- Closes the bore of an arm tube where it enters a drone's sealed body, and grips the cables that pass through.
- Tube bore: 27 mm, plain and round. Its axis is the datum.
- Cables: two power leads of 4.8 mm and one signal lead of 3 mm, all sleeved. They already carry plugs wider than themselves when the part goes on.
- The cables should keep apart, with the signal lead on top.
- Loads: light tugs when the arm is folded.
- Rain and dust outside, IP65 wanted for the body; air up to 40 °C.
- Quantity: 1,600 a year.

A soft plug that is too big for the bore seals the tube and squeezes the cables in one go. I take EPDM, which stands weather, in 5 mm sheet, and cut discs of 28.4 mm on a steel-rule die. In the 27 mm bore that is 1.4 mm of squeeze across the diameter.

The three holes have the size of their cables, 4.8, 4.8 and 3 mm, and the squeeze closes them. They lie on a radius of 5.5 mm, 120° apart, with the small one on top. That leaves at least 4.7 mm of rubber between holes and 6.3 mm to the rim. The plugs would not pass, so the fitter slits each hole to the rim and lays the cables in; the bore presses the slits shut. Flat sheet with straight holes needs no mould.

CAD program (build123d, mm):

```python
"""Cable bung. Along z, outward."""

import math
from build123d import *

BUNG_D = 28.4
BUNG_L = 5
HARNESS = ((4.8, 330), (4.8, 210), (3, 90))
HARNESS_R = 5.5
UP = (Align.CENTER, Align.CENTER, Align.MIN)


def tan(degrees):
    return math.tan(math.radians(degrees))


def polar(r, degrees):
    return r * math.cos(math.radians(degrees)), r * math.sin(math.radians(degrees))


def cone(d0, d1, start, way, length):
    plane = Plane(start, z_dir=way)
    return Solid.make_cylinder(d0 / 2, length, plane) if d0 == d1 else Solid.make_cone(d0 / 2, d1 / 2, length, plane)


def rod(d, start, way, length, mode=Mode.ADD, draft=0):
    """A round boss or hole from start; with draft it narrows on its way."""
    add(cone(d, d - 2 * length * tan(draft), start, way, length), mode=mode)


def drilled(d, start, way, depth):
    rod(d, start, way, depth, Mode.SUBTRACT)


with BuildPart() as bung:
    Cylinder(BUNG_D / 2, BUNG_L, align=UP)
    for d, angle in HARNESS:
        drilled(d, (*polar(HARNESS_R, angle), 0), (0, 0, 1), BUNG_L)

result = bung.part
```
